We need the base of a 38 kg benchtop mixer stand. Datum: centre of the footprint, x to the right, y to the back.

- Four rubber feet below, 48 mm across, each with a 9 mm hole, at (±151, ±166).
- Column flange on top, 108 × 74 × 9.5 mm, with 9 mm holes at (±43, 128) and (±43, 174).
- Deck sheet on top, 349 mm wide and 0.9 mm thick, from y = −189 to 85, with 6.6 mm holes at (±164, −177) and (±164, 57).
- Two 25.4 mm posts standing on the deck at (±162, −58), each tapped M10 in its foot.
- An M5 earthing stud at (78, 150).

The column can tip forward with 60 N m. The stand must not fall on a 10 degree slope, so mass down here is welcome. Paint and solvent get spilt on it. 400 a year.

Everything bolts to flat faces, so this is a laser-cut S235 plate, 9.53 mm thick. At 350 × 380 mm its edges are flush with the outsides of the feet, which gives the widest stance without an overhang. It weighs 10 kg, low down where it helps against tipping.

The thickness serves the threads as well. Feet, flange, deck and earthing stud screw straight into it, and the M8 holes have 1.2 diameters of thread. The posts are tapped themselves, so they get 11 mm clearance holes for screws from below.

If only the flange's 108 mm width, less two 8 mm holes, resists the 60 N m, the stress is 60,000 / (92 × 9.53² / 6) = 43 MPa.

The tapped holes are drilled rather than lasered. Powder coat resists spills that are soon wiped up, with the threads masked so that they stay bare for earthing.

CAD program (FreeCAD, mm):

```python
"""Base plate."""

import FreeCAD as App
import Part
from FreeCAD import Vector

CLEAR = {4: 4.5, 5: 5.5, 6: 6.6, 8: 9, 10: 11}
BASE_W, BASE_D, BASE_T, CORNER_R = 350, 380, 9.53, 4
FEET = [(x, y) for y in (-166, 166) for x in (-151, 151)]
DECK_SCREWS = [(x, y) for y in (-177, 57) for x in (-164, 164)]
EARTH_STUD = (78, 150)  # for the earthing clip of a solvent can
AXIS_Y = -58
COLUMN_Y = 151
FLANGE_BOLTS = [(x, y) for y in (-23, 23) for x in (-43, 43)]
POST_X = 162
POSTS = [(-POST_X, AXIS_Y), (POST_X, AXIS_Y)]
COLUMN_BOLTS = [(x, COLUMN_Y + y) for x, y in FLANGE_BOLTS]
width = BASE_W
depth = BASE_D
thickness = BASE_T
radius = CORNER_R
holes = [(8, FEET + COLUMN_BOLTS), (6, DECK_SCREWS), (5, [EARTH_STUD]), (CLEAR[10], POSTS)]

body = Part.makeBox(width, depth, thickness, Vector(-width / 2, -depth / 2, 0))
corners = [e for e in body.Edges if e.BoundBox.ZLength > thickness / 2]
body = body.makeFillet(radius, corners)

drills = [
    Part.makeCylinder(d / 2, thickness + 2, Vector(x, y, -1))
    for d, places in holes
    for x, y in places
]
body = body.cut(drills)

result = body
Part.show(result)
```
